Three kinds of pivot on a rover's running gear need an end stop under an M6 button screw, and one part should do for all. At the two main pivots it clamps the inner ring of a 6004 bearing (bore 20, inner ring 27 across), whose outer ring lies flush beside it and turns; the shaft ends 0.3 short of that face. At four more places it covers the end of a 12 mm pin, 0.1 below a flat plate. At the last it keeps a bar, with a bush flange 24 across, on a 16 mm journal. The screw's pull is held to 2 kN, and sideways thrust is up to 170 N. Fourteen a year, in abrasive dust.

The bearing sets the shape, as the other two places need only a disc wider than the pin or journal.

A boss 25 across and 0.8 high bears on the inner ring and stays within its 27 mm. Above it the disc widens to 28 and covers the inner ring's edge, with 0.8 mm of air over the seal, which turns with the outer ring; without that step the rim could rub. As the shaft ends short, the screw's pull goes into the ring.

Between screw head and ring the washer bends. Over half of it, 1,000 N × 4.4 mm on 18.4 × 3 of metal makes 160 MPa, which aluminium 6061 bears; 170 N of thrust adds little. The whole washer is 3 thick with a 6.6 hole, turned from bar and parted off.

CAD program (FreeCAD, mm):

```python
"""Pivot washer."""

import FreeCAD as App
import Part
from FreeCAD import Vector

M6_CLEAR = 6.6
LEAD = 0.5  # lead-in chamfer
WASHER_D, WASHER_T, WASHER_BOSS = 28, 3, 25


def turned(profile):
    """A profile (r, z), revolved about z."""
    points = [Vector(r, 0, z) for r, z in profile]
    outline = Part.makePolygon(points + points[:1])
    return Part.Face(outline).revolve(Vector(0, 0, 0), Vector(0, 0, 1), 360)


def pivot_washer_profile():
    bore = M6_CLEAR / 2
    return [
        (bore, 0),
        (WASHER_BOSS / 2, 0),
        (WASHER_BOSS / 2, 0.8),
        (WASHER_D / 2, 0.8),
        (WASHER_D / 2, WASHER_T - LEAD),
        (WASHER_D / 2 - LEAD, WASHER_T),
        (bore, WASHER_T),
    ]


washer = turned(pivot_washer_profile())

result = washer
Part.show(result)
```
